Job: give the thin-walled electronics box of the rover's tower a top edge that its lid can seal on and be screwed to.

The box is welded from 2 mm aluminium sheet, 276 x 295 outside. The lid is a 6 mm plate of the same outline, with a flat 1 mm gasket under it. Its four M4 screws enter from above, at 125 either side of the centre line and 62 ahead of and behind the middle. The lid carries a 7 kg tower whose centre lies 200 above it; allow three times its weight sideways. The heads of the tower's four M8 post screws, 14 across and 4.4 high, hang under the lid at ±123, and at 102.5 and 132.5 behind the middle.

The box's own foot screws, M5 with heads 9.5 across, lie far below at ±125, and at ±35 and ±100 from the middle. They are driven from above with the lid off. The computer and its cables also need as much open room as possible. It works in rain. We need 12 a year.

The edge of 2 mm sheet is too narrow for a gasket and can't hold a screw. Folding it inward on all four sides would leave open corners, so I weld in a flat frame instead. It is 3 mm 5052, laser-cut in one piece, 272 x 291 to fit inside the walls.

Most of it is only 5 mm wide, which with the wall gives the gasket 7. It can't be much wider: the post screws' heads clear it by 1. On each side it widens to a ledge 160 long that reaches 22 in from the outer face and holds two M4 clinch nuts.

Sideways, 206 N at 200 mm makes 41 N m. Across nuts 124 apart that is 166 N each. They sit 11 from the wall, so a 40 mm strip of ledge sees about 30 MPa.

The foot screws at ±35 lie under the ledges, so each ledge has two 11 mm holes for head and driver. Those at ±100 pass through the opening.

The model, in CadQuery:

```python
"""Tower rim. Carries the lid's nuts and its gasket.

x = 0 is the box's centre line; y runs forward, and the box's middle lies at y = 247.5 (TOWER_MID); z = 0 is the rim's underside.
"""

import cadquery as cq

TOWER_WIDTH = 276
TOWER_Y = 100
TOWER_BOX_DEPTH = 295
SHELL_T = 2
SHELL_R = 3
LEDGE = (22, 160)
SHELL_SCREW_X = 125
SHELL_TOP_SCREW = 62
SHELL_FOOT_SCREW_Y = (-100, -35, 35, 100)
TOWER_MID = TOWER_Y + TOWER_BOX_DEPTH / 2
RIM_PLATE_T, RIM_EDGE = 3, 7  # a flat rim is welded into the box's top; its width, wall included
CLINCH = {3: (4.2, 6.3, 1.5), 4: (5.4, 7.9, 2), 5: (6.4, 8.7, 2)}
SIDES = (-1, 1)

SHELL_FOOT_SCREWS = [(side * SHELL_SCREW_X, y) for side in SIDES for y in SHELL_FOOT_SCREW_Y]


def tower_frame(inset, ledge, t):
    """A flat frame round the box's plan, with a ledge of that width and length on each side."""
    plan = cq.Workplane("XY", origin=(0, TOWER_MID, 0))
    ledges = (
        plan.pushPoints([(side * TOWER_WIDTH / 2, 0) for side in SIDES])
        .rect(2 * ledge[0], ledge[1])
        .extrude(t)
    )
    opening = (
        plan.rect(TOWER_WIDTH - 2 * RIM_EDGE, TOWER_BOX_DEPTH - 2 * RIM_EDGE)
        .extrude(t)
        .cut(ledges)
        .edges("|Z")
        .fillet(2)
    )
    return (
        plan.rect(TOWER_WIDTH - 2 * inset, TOWER_BOX_DEPTH - 2 * inset)
        .extrude(t)
        .edges("|Z")
        .fillet(SHELL_R)
        .cut(opening)
    )


plan = cq.Workplane("XY", origin=(0, TOWER_MID, 0))
nut_holes = (
    plan.rarray(2 * SHELL_SCREW_X, 2 * SHELL_TOP_SCREW, 2, 2)
    .circle(CLINCH[4][0] / 2)
    .extrude(RIM_PLATE_T)
)
driver_holes = (
    plan.pushPoints([(x, y) for x, y in SHELL_FOOT_SCREWS if abs(y) < LEDGE[1] / 2])
    .circle(11 / 2)
    .extrude(RIM_PLATE_T)
)  # the driver's way to the screws below

result = tower_frame(SHELL_T, LEDGE, RIM_PLATE_T).cut(nut_holes).cut(driver_holes)
```
